A pneumatic valve actuator needs 40,000 covers a year that close its cylinder ends and carry its return springs; one shape must serve both ends, either way up. Measured from the bore axis at the joint face, it meets a flat body end 53 x 80 mm, swelling to a radius of 30 mm round its 52 mm bore, whose lead-in opens to 53.6 mm at the joint, M5 holes at 40 x 67 mm and a 3 mm air passage 20.5 mm to one side and 24 mm up or down, which must reach the spring room; a rubber seal 1.3 mm wide and 2 mm high runs between, on a loop of radius 27.7 mm that bulges by a radius of 3.7 mm round each possible passage. Six springs with 14 mm round ends, on a 29.6 mm circle with two of them on the line across the width, bear 16.3 mm beyond the joint with up to 136 N each, and 8 bar may act inside by mistake.

Pockets, seal groove and air ways can all be cored, so the cap is die cast in A380. Only the joint face is skimmed, and the outside is powder coated.

The passage can land in any of four places, so there are four seal lobes and four air notches, each 3 mm deep, running into the spring room. The six spring pockets are funnels with 10 degrees of draft and 14.4 mm floors: they gather the loose spring ends as the cap comes down. A cored hub closes them toward the middle.

The flange is 6 mm thick and the cup 18.85 mm deep, leaving 2.55 mm behind the pocket floors. Outside faces have 3 degrees of draft, with a 3 mm rim radius and a 2 mm blend into the flange. With 8 bar inside and the springs at rest, the four bolts share about 2.5 kN, some 0.6 kN each.

The model, in build123d:

```python
"""End cap."""

from math import atan2, degrees, hypot, radians, tan
from build123d import *

overall_l = 145.7
body_l, body_w, body_h, body_r = 108, 53, 80, 1.5
axis_z = body_h / 2
swell_r = 30
duct_y, duct_z, duct_d = -20.5, 64, 3     # the body's air passage: off the bore axis, and above the body's underside
clear_d = 5.5
cap_h = (overall_l - body_l) / 2
cap_flange, cap_draft = 6, 3
cap_rim_r, cap_blend_r, cap_edge_r = 3, 2, 1
cap_bolts = (40, 67)
cap_room_r, cap_room_h, cap_floor = 24.5, 10.5, 16.3      # spring room and the floor of its pockets
funnel_draft = 10                         # the pockets are funnels that gather the springs' free ends
core_draft, core_r, root_blend = 4, 0.8, 0.5      # cored faces of the die castings
seal_path_r, seal_lobe_r, seal_blend = 27.7, 3.7, 3       # the seal's loop round bore and passage
seal_groove_w, seal_groove_h = 2, 1.6
notch_r, notch_l, notch_w, notch_h = 28, 10, 2.4, 3       # air way from the passage into the spring room
duct_r = hypot(duct_y, duct_z - axis_z)
duct_angles = [degrees(atan2(j * (duct_z - axis_z), i * duct_y)) for i in (1, -1) for j in (1, -1)]     # a cap fits either end, either way up
springs, spring_pcd, pocket_d = 6, 29.6, 14.4                         # at each end
pocket_link_r, hub_core_d = 17.5, 8
UP = (Align.CENTER, Align.CENTER, Align.MIN)


def slope(angle):
    return tan(radians(angle))


def profile(points, plane=Plane.XZ):
    """A closed outline on a plane; a third number rounds that corner."""
    with BuildSketch(plane) as sketch:
        Polygon(*[p[:2] for p in points], align=None)
        for u, v, radius in (p for p in points if len(p) == 3):
            fillet(sketch.vertices().sort_by_distance((u, v, 0))[0], radius)
    return sketch.sketch


def cored(size, depth, draft, radius=0):
    """The room of a drafted pocket, from z = 0 up to its floor, which has that size and that radius all round."""
    lean = depth * slope(draft)
    with BuildPart() as pocket:
        with BuildSketch():
            RectangleRounded(size[0] + 2 * lean, size[1] + 2 * lean, min(2 * core_r, 0.45 * min(size)) + lean)
        extrude(amount=depth, taper=draft)
        if radius:
            fillet(pocket.edges().group_by(Axis.Z)[-1], radius)
    return pocket.part


def spring_pockets(depth, draft, floor_r):
    """The room of six linked pockets, from their mouth at z = 0 up to their floor."""
    outer, lean = pocket_link_r, depth * slope(draft)
    with BuildPart() as pockets:
        with BuildSketch() as flower:
            Circle(outer + lean)
            with PolarLocations(spring_pcd / 2, springs):
                Circle(pocket_d / 2 + lean)
            fillet([v for v in flower.vertices() if abs(Vector(v).length - outer - lean) < 1e-4], core_r)
        extrude(amount=depth, taper=draft)
        # cored hub, which closes the pockets toward the middle
        hub, core = (spring_pcd - pocket_d) / 2, hub_core_d / 2
        revolve(profile([(core + lean, 0), (hub - lean, 0), (hub, depth), (core, depth)]), Axis.Z, mode=Mode.SUBTRACT)
        fillet(pockets.edges().group_by(Axis.Z)[-1], floor_r)
    return pockets.part


def seal_loop(out):
    """All that the cap seal's loop encloses, grown by out."""
    with BuildSketch() as loop:
        Circle(seal_path_r + out)
        for angle in duct_angles:
            with PolarLocations(duct_r / 2, 1, angle):
                SlotCenterToCenter(duct_r, 2 * (seal_lobe_r + out))
        fillet([v for v in loop.vertices() if abs(Vector(v).length - seal_path_r - out) < 1e-4 and abs(v.Y) > duct_d], seal_blend - out)
    return loop.sketch


def along_seal_loop(section):
    """A section, given as distance from the loop and z, swept round it."""
    path = seal_loop(0).wire()
    start = Plane(path @ 0, x_dir=(path % 0).cross(Vector(0, 0, 1)), z_dir=-(path % 0))
    with BuildPart() as ring:
        sweep(profile(section, start), path)
    return ring.part


def seal_groove():
    half, lean = seal_groove_w / 2, seal_groove_h * slope(core_draft)
    return along_seal_loop([(-half - lean, 0), (half + lean, 0), (half - lean, seal_groove_h, root_blend), (lean - half, seal_groove_h, root_blend)])


def cup_r(z):
    return swell_r - z * slope(cap_draft)


ear_h = cap_flange + 2 * cap_blend_r
with BuildPart() as cap:
    # flange, blended into the cup
    with BuildSketch():
        RectangleRounded(body_w, body_h, body_r)
    extrude(amount=ear_h, taper=cap_draft)
    revolve(profile([(0, 0), (body_h, 0), (body_h, cap_flange), (cup_r(cap_flange), cap_flange, cap_blend_r), (cup_r(ear_h), ear_h), (0, ear_h)]),
            Axis.Z, mode=Mode.INTERSECT)
    sides = [f for f in cap.faces() if f.bounding_box().min.Z < 1e-3 < f.bounding_box().max.Z]
    fillet([e for f in sides for e in f.edges() if cap_flange - 1e-3 < e.bounding_box().min.Z < ear_h - 1e-3], cap_edge_r)
    # cup
    revolve(profile([(0, 0), (swell_r, 0), (cup_r(cap_h), cap_h, cap_rim_r), (0, cap_h)]), Axis.Z)
    # spring room and pockets
    revolve(profile([(0, 0), (cap_room_r, 0), (cap_room_r - cap_room_h * slope(cap_draft), cap_room_h, core_r), (0, cap_room_h)]), Axis.Z, mode=Mode.SUBTRACT)
    with Locations((0, 0, cap_room_h)):
        add(spring_pockets(cap_floor - cap_room_h, funnel_draft, core_r), mode=Mode.SUBTRACT)
    # seal groove
    add(seal_groove(), mode=Mode.SUBTRACT)
    # air ways
    for angle in duct_angles:
        with PolarLocations(notch_r, 1, angle):
            add(cored((notch_l, notch_w), notch_h, core_draft, core_r), mode=Mode.SUBTRACT)
    # bolt holes
    with GridLocations(*cap_bolts, 2, 2):
        Cone(clear_d / 2 + cap_flange * slope(cap_draft), clear_d / 2, cap_flange, align=UP, mode=Mode.SUBTRACT)

result = cap.part
```
